Please design the fixed core of a drone's rotor motor. Zero is the top of the arm's shelf, on the motor's axis; x points out along the arm.

- Shelf: 5 mm thick, with M5 clearance holes at x ±9, y ±30 and a 24 mm hole in the middle.
- Bearings: two 6902 (28 mm outside, 7 mm high) at heights 0 to 7 and 33 to 40, with a spacer between their outer rings.
- Stator: bore 38.1 mm, core from 11.5 to 46.5, bonded on. Its windings start at height 9, from radius 30 to 44.
- Three leads come down in a boot 15 mm wide, at radius 36 to 43, 202° round from x.
- The magnet bell turns outside radius 45.

Full thrust pulls up with 270 N, which reaches the upper bearing's outer ring; peak torque is 16 N·m. Cooling air enters from below. Volume: 80,000 a year.

Bearings and stator must share one axis, so one piece carries both. It is die-cast in A380, then turned where they fit.

The tower is 38 mm outside, with a shoulder at 11.5 mm that sets the stator's height. Its bearing bore is 27.98 mm for a press fit, leaving a 5 mm wall. The bond carries 16 N·m over 30 mm of height at about 0.23 MPa.

The bearings go in from below. At the top a 2 mm lip stops the upper one and takes the 270 N: over 28 mm of diameter that is 1.5 MPa in shear. The shelf closes the bottom.

The foot is a 76 mm disc with a 4 mm floor and a raised rim, and leaves the ring outside it open to the cooling air. Four bosses take the M5 threads. They are 8 mm high, which keeps 1 mm to the windings. A 20 mm notch lets the leads down.

The model, in build123d:

```python
"""Motor base. Heights here start 35 mm below the brief's zero: the shelf's top is at z = SHELF_Z."""

import math
from collections import namedtuple
from build123d import *

BOTH = (1, -1)
SHELF_Z = 35
PHASE_EXIT = 202
MOTOR_SCREWS = [(a * 9, b * 30) for a in BOTH for b in BOTH]
BEARING_SEAT = 27.98
BEARING_W = 7
BEARING_Z = (35, 68)
STATOR_BORE = 38
STATOR_Z = 46.5
TAP_DRILL = {3: 2.5, 4: 3.3, 5: 4.2, 6: 5, 8: 6.8}
CUT = Mode.SUBTRACT
ACROSS = Plane((0, 0, 0), (1, 0, 0), (0, -1, 0))  # sketches in x and z; heights run toward -y


def tan(angle):
    return math.tan(math.radians(angle))


def rect(x0, x1, y0, y1):
    (x0, x1), (y0, y1) = sorted((x0, x1)), sorted((y0, y1))
    return [(x0, y0), (x1, y0), (x1, y1), (x0, y1)]


def outline(points, radius=0, inset=0):
    """A polygon with rounded corners (a third number is that corner's own radius), drawn inset inside its points."""
    corners = [Vector(p[0], p[1]) for p in points]
    sense = math.copysign(1, sum(a.cross(b).Z for a, b in zip(corners, corners[1:] + corners[:1])))
    arcs = []
    for k, corner in enumerate(corners):
        before, after = (corner - corners[k - 1]).normalized(), (corners[(k + 1) % len(corners)] - corner).normalized()
        turn = sense * math.atan2(before.cross(after).Z, before.dot(after))
        inward = Vector(0, 0, sense).cross(before + after).normalized()
        corner += inward * inset / math.cos(turn / 2)
        r = points[k][2] if len(points[k]) > 2 else radius
        r = max(r - inset * math.copysign(1, turn), 0.3) if r else 0
        run, rise = r * abs(math.tan(turn / 2)), math.copysign(r / math.cos(turn / 2) - r, turn)
        arcs.append((corner - before * run, corner + inward * rise, corner + after * run))
    edges = []
    for arc, following in zip(arcs, arcs[1:] + arcs[:1]):
        if (arc[0] - arc[2]).length > 1e-6:
            edges.append(Edge.make_three_point_arc(*arc))
        edges.append(Edge.make_line(arc[2], following[0]))
    return Face(Wire(edges))


def stack(sections, plane=Plane.XY, mode=Mode.ADD):
    """A ruled loft through (height, sketch) pairs."""
    loft([plane.offset(z) * sketch for z, sketch in sections], ruled=True, mode=mode)


def prism(points, radius, z0, z1, draft=0, plane=Plane.XY, mode=Mode.ADD, inset=0):
    """An outline extruded from z0 to z1, narrowing by the draft angle."""
    if draft:
        stack([(z0, outline(points, radius, inset)), (z1, outline(points, radius, inset + abs(z1 - z0) * tan(draft)))], plane, mode)
    else:
        extrude(plane.offset(z0) * outline(points, radius, inset), z1 - z0, dir=plane.z_dir, mode=mode)


def turned(profile, place=Location(), mode=Mode.ADD):
    """A profile of (radius, height) revolved about the z of place."""
    add(place * Solid.revolve(ACROSS * outline(profile), 360, Axis.Z), mode=mode)


def post(x, y, d, z0, z1, draft=0, plane=Plane.XY, mode=Mode.ADD):
    """A round boss or hole of diameter d at z0, narrowing toward z1."""
    turned([(0, z0), (d / 2, z0), (d / 2 - abs(z1 - z0) * tan(draft), z1), (0, z1)], Location(plane) * Pos(x, y), mode)


def ring(bore, d, z0, z1, place=Location(), mode=Mode.ADD):
    turned(rect(bore / 2, d / 2, z0, z1), place, mode)


Bore = namedtuple("Bore", "place d depth thread reamed flat chamfer", defaults=(0, False, False, 0))  # z of place points out of the work


def tapped(place, size, length):
    return Bore(place, size, length + 0.6 * size, length)


def drill(bores):
    holes = []
    for bore in bores:
        r = TAP_DRILL[bore.d] / 2 if bore.thread else bore.d / 2
        thread = [(bore.d / 2, -bore.thread), (r, -bore.thread)] if bore.thread else []
        point = 0 if bore.flat else r * tan(31)
        mouth = [(bore.d / 2 + bore.chamfer + 1, 1), (bore.d / 2, -bore.chamfer)] if bore.chamfer else [(bore.d / 2, 1)]
        holes.append(bore.place * Solid.revolve(ACROSS * outline([(0, 1), *mouth, *thread, (r, -bore.depth), (0, -bore.depth - point)]), 360, Axis.Z))
    add(holes, mode=CUT)


DOWN = Rot(180, 0, 0)


def motor_base_casting():
    z = SHELF_Z
    with BuildPart() as base:
        turned([(13.4, z), (38, z), (37.8, z + 7), (35.1, z + 7), (34.9, z + 4, 1), (21, z + 4, 1), (20.7, STATOR_Z), (20, STATOR_Z), (19.4, z + 42), (12, z + 42), (12.1, z + 40), (12.7, z + 40)])
        for x, y in MOTOR_SCREWS:
            post(x, y, 10.5, z + 2, z + 8, 2)
            post(x, y, 3.7, z, z + 8, 2, mode=CUT)
        prism(rect(29, 45, -10, 10), 4, z - 1, z + 12, -2, Plane.XY.rotated((0, 0, PHASE_EXIT)), CUT)  # for the phase leads
    return base.part


def motor_base_bores():
    return [tapped(Pos(x, y, SHELF_Z) * DOWN, 5, 10) for x, y in MOTOR_SCREWS]


z = SHELF_Z
with BuildPart() as base:
    add(motor_base_casting())
    r, top = BEARING_SEAT / 2, BEARING_Z[1] + BEARING_W
    turned([(0, z), (r + 0.4, z), (r, z + 0.4), (r, top), (0, top)], mode=CUT)  # 28 N7, for two 6902 bearings
    ring(STATOR_BORE, 44, STATOR_Z, z + 43, mode=CUT)
    drill(motor_base_bores())

result = base.part
```
